This part carries the handle end of the gear train in a hand-cranked music movement, and we need 100,000 a year for indoor use. Take x along the paper strip, y across it with the handle on the negative side, and z up from the base's underside. Bearings centred on y −42.9 hold two roller journals of 2.9 mm at x 54.5, z 11.5 and 21.1, a 2.9 mm gear shaft at x 48.0, z 17.35, and the 2.5 mm crank tail at x 35.1, z 16.5. The gear shaft has a second journal, 2.4 mm, at y −51.6, and settable end float; the crank has a 3 mm one at y −59.6. The cast base offers pads at z 4.2, M2.5 threads at (45.7, −56.2) and (58.6, −47.5), and a 2 mm peg at (43.7, −46.6). The rollers push apart with 12.5 N here, and someone may lean 20 N on the knob at y −92.7.

Six bearings on four axes have to stay in line, so I make them all in one piece of 1.2 mm DC01 steel, cut and bent in a progressive die and nickel plated. One back wall holds all four shafts, so the gear centres come from one punched pattern.

Two flanges rise from the same foot: a front plate for the crank and a narrow arm for the gear shaft. The 20 N lean puts 20 × 49.8 / 16.7 = 60 N on the front crank bearing. Over 3 × 1.2 mm that is 17 MPa, which plain punched steel carries at hand speed, so there are no bushes.

The arm starts at x 51 to 57 and leans back to its bearing at x 48. A straight arm would need the same sheet as the foot's lobe around the front screw. Bending it slightly sets the gear shaft's end float. The holes have 0.1 mm of running play, and the peg hole is 2.1 mm.

The part in CadQuery (millimetres):

```python
"""Drive bracket."""

import cadquery as cq
from math import cos, radians, sin, sqrt


def polar(r, angle, centre=(0, 0)):
    return centre[0] + r * cos(radians(angle)), centre[1] + r * sin(radians(angle))


COARSE, CRANK_TEETH, MIDDLE_TEETH = 0.6, 21, 22
FINE, ROLLER_TEETH = 0.4, 28
FEED_TEETH = 20
MEDIUM = 0.5
PINION_TEETH = 10
WHEEL_TEETH = 24
SHIFT = 0.35
WHEEL_SHIFT = 0.15
MIDDLE_ANGLE, CRANK_ANGLE = 138, 184
STAR = (54.5, 11.5)
ROLLER = polar(FINE * (FEED_TEETH + ROLLER_TEETH) / 2, 90, STAR)
MIDDLE = polar(MEDIUM * ((PINION_TEETH + WHEEL_TEETH) / 2 + SHIFT + WHEEL_SHIFT), MIDDLE_ANGLE, STAR)
CRANK = polar(COARSE * (CRANK_TEETH + MIDDLE_TEETH) / 2, CRANK_ANGLE, MIDDLE)
PLAY = 0.1
BRACKET_T, BRACKET_R, BRACKET_TOP, POST_X = 1.2, 0.6, 25.6, 49.8
FRONT_Y = -60.2
ARM_Y = -52.2
BACK_Y = -43.5
REAR_Y = BACK_Y + BRACKET_T
DRIVE_SCREWS, DRIVE_PEG = [(45.7, -56.2), (58.6, -47.5)], (43.7, -46.6)
PEG_D = 2
SCREW_HOLE = 2.7
PAD_Z = 4.2
BEARING_D = 3
PIN_HOLE = 2.5
ROD_D = 3
SPIGOT_D = 2.5  # the crank's tail, turned down from its 3 mm rod


def rounded(corners, radius=0.5):
    """A face from corners (x, y) or (x, y, radius)."""
    face = cq.Sketch().polygon([c[:2] for c in corners + corners[:1]])
    for c in corners:
        corner_r = (*c, radius)[2]
        if corner_r:
            corner = cq.selectors.NearestToPointSelector((c[0], c[1], 0))
            face = face.reset().vertices(corner).fillet(corner_r)
    return face.reset()


def bend(x0, x1, y, way, t, r):
    """A bend in sheet, from the edge of the foot at y up to a flange; way is 1 to the back, -1 to the front."""
    outer, axis_z = t + r, PAD_Z + t + r
    return (
        cq.Workplane("YZ", origin=(x0, 0, 0))
        .moveTo(y, PAD_Z)
        .threePointArc((y + way * outer / sqrt(2), axis_z - outer / sqrt(2)), (y + way * outer, axis_z))
        .lineTo(y + way * r, axis_z)
        .threePointArc((y + way * r / sqrt(2), axis_z - r / sqrt(2)), (y, axis_z - r))
        .close()
        .extrude(x1 - x0)
    )


def upright(y):
    """The plane at y on which x and z are sketched; its normal points to the knob."""
    return cq.Workplane("XZ", origin=(0, y, 0))


t, r = BRACKET_T, BRACKET_R
left, right, front_right, arm_left, arm_right = 31, 61.5, 44, 51, 57
shoulder, front_top, lobe_x = 20.3, 19.2, 48.6
foot = PAD_Z + t + r
back, front, arm = BACK_Y - r, FRONT_Y + t + r, ARM_Y + t + r

bracket = (
    cq.Workplane("XY", origin=(0, 0, PAD_Z))
    .placeSketch(rounded([(left, back, 0), (left, front, 0), (front_right, front, 0), (lobe_x, front - 0.6, 2.7),
                          (lobe_x, arm), (arm_left, arm, 0), (arm_right, arm, 0), (right, arm, 2.8),
                          (right, back, 0)]))
    .extrude(t)
    .pushPoints(DRIVE_SCREWS)
    .circle(SCREW_HOLE / 2)
    .cutBlind(t)
    .pushPoints([DRIVE_PEG])
    .circle(PEG_D / 2 + 0.05)
    .cutBlind(t)
)
for x0, x1, y, way in ((left, right, back, 1), (left, front_right, front, -1), (arm_left, arm_right, arm, -1)):
    bracket = bracket.union(bend(x0, x1, y, way, t, r))

# Back wall, which carries all four shafts
back_wall = (
    upright(REAR_Y)
    .placeSketch(rounded([(left, foot, 0), (right, foot, 0), (right, BRACKET_TOP, 2), (POST_X, BRACKET_TOP, 2),
                          (POST_X, shoulder), (left, shoulder, 2)]))
    .extrude(t)
    .pushPoints([STAR, ROLLER, MIDDLE])
    .circle(BEARING_D / 2)
    .cutBlind(t)
    .pushPoints([CRANK])
    .circle((SPIGOT_D + PLAY) / 2)
    .cutBlind(t)
)

# Front bearing of the crank
front_wall = (
    upright(FRONT_Y + t)
    .placeSketch(rounded([(left, foot, 0), (front_right, foot, 0), (front_right, front_top, 2), (left, front_top, 2)]))
    .extrude(t)
    .pushPoints([CRANK])
    .circle((ROD_D + PLAY) / 2)
    .cutBlind(t)
)

# Leaning arm, the front bearing of the pinion shaft; it is bent to set the end float
eye, lean = 2.5, 128
leaning_arm = (
    upright(ARM_Y + t)
    .placeSketch(rounded([(arm_left, foot, 0), (arm_right, foot, 0), (arm_right, 11, 3),
                          (*polar(eye, lean - 90, MIDDLE), 0), (*polar(eye, lean + 90, MIDDLE), 0),
                          (arm_left, 9.6, 2)]))
    .extrude(t)
    .pushPoints([MIDDLE])
    .circle(eye)
    .extrude(t)
    .pushPoints([MIDDLE])
    .circle(PIN_HOLE / 2)
    .cutBlind(t)
)

result = bracket.union(back_wall).union(front_wall).union(leaning_arm)
```
